This short pressure section joins two hull tubes of an underwater vehicle and holds its Doppler log. Datum: forward joint face x = 0, on the axis; the aft face is at x = 298.

- **Hulls:** 324 mm outside, with 297 mm seal bores 32 mm deep that slide over this section's ends.
- **Clamps:** they grip a 317 mm flange, 10 mm wide with a 15° flank, beside a 307 mm groove that ends 25.5 mm from the face. A 4 mm pin at the bottom, radius 153.8, clocks each joint.
- **Racks:** about 30 kg each, on six M5 screws at radius 139, at x = -30 and 328.
- **Doppler log:** looks down at x = 149. Body 90 mm, flange 128 mm, four M5 screws on a 78 mm square, face O-ring 99.8 mm over its groove.
- **Inside:** an instrument whose corners reach 121 mm from the axis.

Sea pressure is 6.0 MPa. Twelve a year.

The Doppler opening decides the wall. I turn the housing from thick 6061-T6 tube and leave a belt 182 mm long and 28.5 mm thick round the opening. Its 133.5 mm bore radius still passes the instrument. Towards each joint the inside is relieved, to 14 mm of wall beyond the clamp, which saves weight.

The log's seat is a milled flat 153 mm below the axis. It is 106 mm wide across the hull, just enough for the O-ring groove, so 19.5 mm of metal stays under it. A deeper seat would hold the whole flange but thin the wall. The opening is 91 mm, because it shrinks at depth and must not grip the 90 mm body.

Each end is a 30 mm spigot, 296.9 mm across, with two grooves for 3.5 mm O-rings. Its end face takes the rack screws. Two slots in each joint face let levers part the joint.

The part in CadQuery (millimetres):

```python
"""Navigation housing."""

import math
import cadquery as cq

HULL_R = 162
NAV_X, BATTERY_X = 2163, 2461  # the joints
BORE_R = 148  # of the hulls, and of the reliefs here beyond the clamps; a wall of 14: 73 MPa at 600 m, collapse at 14 MPa
EDGE_BREAK = 0.4  # a chamfer on the rim of the log's pocket, which a hand meets
GROOVE_R, GROOVE_END = 153.5, 25.5
FLANGE_R, FLANGE_W, FLANK = 158.5, 10, math.tan(math.radians(15))
SPIGOT_R = 148.45
SPIGOT_L = 30
HULL_CORD, HULL_RINGS = 3.5, (8, 17)  # O-ring cord; grooves from the joint face
PIN_D = 4
PIN_R = 153.8
PIN_IN = 6
PRY, PRY_R = (3, 16), 152  # two levers in these slots part a dry joint; a vacuum of 0.2 bar draws it shut with 1.4 kN
NAV_L, NAV_BORE_R, NAV_RELIEF, NAV_RELIEF_R = BATTERY_X - NAV_X, 133.5, (6, 30, 58), (144, BORE_R)  # stepped under the clamp
DVL_Z = -153
DVL_D = 90
DVL_FLANGE_D = 128
DVL_SCREWS = 78
RACK_SCREW_R = 139
PITCH = {3: 0.5, 4: 0.7, 5: 0.8, 6: 1, 8: 1.25, 10: 1.5, 12: 1.75}


def tapped(spots, d, depth):
    """Blind threads, drilled three pitches deeper."""
    thread = spots.circle(d / 2).extrude(-depth)
    drill = spots.circle((d - PITCH[d]) / 2).extrude(-(depth + 3 * PITCH[d]))
    return thread.union(drill)


def shifted(outline, x):
    """The outline turned end for end, from x."""
    return [(x - d, r) for d, r in outline][::-1]


def ring_groove(x, r, cord):
    """An O-ring groove that squeezes the cord by 20%."""
    width, root = round(4 * cord / 3, 1), round(r + 0.05 - 0.8 * cord, 2)
    return [(x, r), (x, root), (x + width, root), (x + width, r)]


def spigot(r, length, cord, grooves):
    """From its tip, with a lead-in, to the face that it stands on at 0."""
    return shifted([(0, r), *(p for d in grooves for p in ring_groove(d, r, cord)), (length - 2.5, r), (length, r - 0.9)], 0)


FLANGE = [(0, FLANGE_R - 0.5), (0.5, FLANGE_R), (FLANGE_W, FLANGE_R), (FLANGE_W + (FLANGE_R - GROOVE_R) * FLANK, GROOVE_R), (GROOVE_END, GROOVE_R)]
HULL_END = [*FLANGE, (GROOVE_END, HULL_R - 0.5), (GROOVE_END + 0.5, HULL_R)]
DRY_SPIGOT = spigot(SPIGOT_R, SPIGOT_L, HULL_CORD, HULL_RINGS)
PRY_CUTTER = 4

NAV_INSIDE = [
    (-SPIGOT_L, NAV_BORE_R),
    (NAV_RELIEF[0], NAV_BORE_R),
    (NAV_RELIEF[0], NAV_RELIEF_R[0]),
    (NAV_RELIEF[1], NAV_RELIEF_R[0]),
    (NAV_RELIEF[1], NAV_RELIEF_R[1]),
    (NAV_RELIEF[2], NAV_RELIEF_R[1]),
    (NAV_RELIEF[2], NAV_BORE_R),
]
NAV_OUTSIDE = DRY_SPIGOT + HULL_END
DVL_SPOT_D, DVL_BORE_L = DVL_FLANGE_D + 1, 31
DVL_BORE_D = DVL_D + 1  # the opening narrows at depth, and stays clear of the head

outside = NAV_OUTSIDE + shifted(NAV_OUTSIDE, NAV_L)
inside = NAV_INSIDE + shifted(NAV_INSIDE, NAV_L)
housing = cq.Workplane("XY").polyline(outside + inside[::-1]).close().revolve(360, (0, 0, 0), (1, 0, 0))

# The log's seat, facing down
seat = cq.Workplane(cq.Plane(origin=(NAV_L / 2, 0, DVL_Z), xDir=(0, 1, 0), normal=(0, 0, -1)))
housing = housing.cut(seat.circle(DVL_SPOT_D / 2).extrude(HULL_R + DVL_Z + 1))
housing = housing.cut(seat.circle(DVL_BORE_D / 2).extrude(-DVL_BORE_L))
housing = housing.cut(tapped(seat.rect(DVL_SCREWS, DVL_SCREWS, forConstruction=True).vertices(), 5, 12))

# Rack threads, pin holes and pry slots, alike at both ends
rack_threads = tapped(cq.Workplane("ZY", origin=(-SPIGOT_L, 0, 0)).polarArray(RACK_SCREW_R, 0, 360, 6), 5, 12)
pin_hole = cq.Workplane("ZY").center(-PIN_R, 0).circle(PIN_D / 2).extrude(-(PIN_IN + 1.5))
pry_slots = (
    cq.Workplane("XZ")
    .workplane(offset=PRY_R)
    .center(PRY[0] - PRY_CUTTER / 2, 0)
    .slot2D(PRY[1], PRY_CUTTER, 90)
    .extrude(HULL_R - PRY_R)
    .mirror("XZ", union=True)
)
for tool in (rack_threads, pin_hole, pry_slots):
    housing = housing.cut(tool).cut(tool.mirror("YZ", (NAV_L / 2, 0, 0)))

# The rim of the log's pocket
rim = cq.selectors.BoxSelector(
    (NAV_L / 2 - DVL_SPOT_D / 2, -DVL_SPOT_D / 2, -HULL_R),
    (NAV_L / 2 + DVL_SPOT_D / 2, DVL_SPOT_D / 2, DVL_Z - 1),
)
housing = housing.edges(rim).chamfer(EDGE_BREAK)

result = housing
```
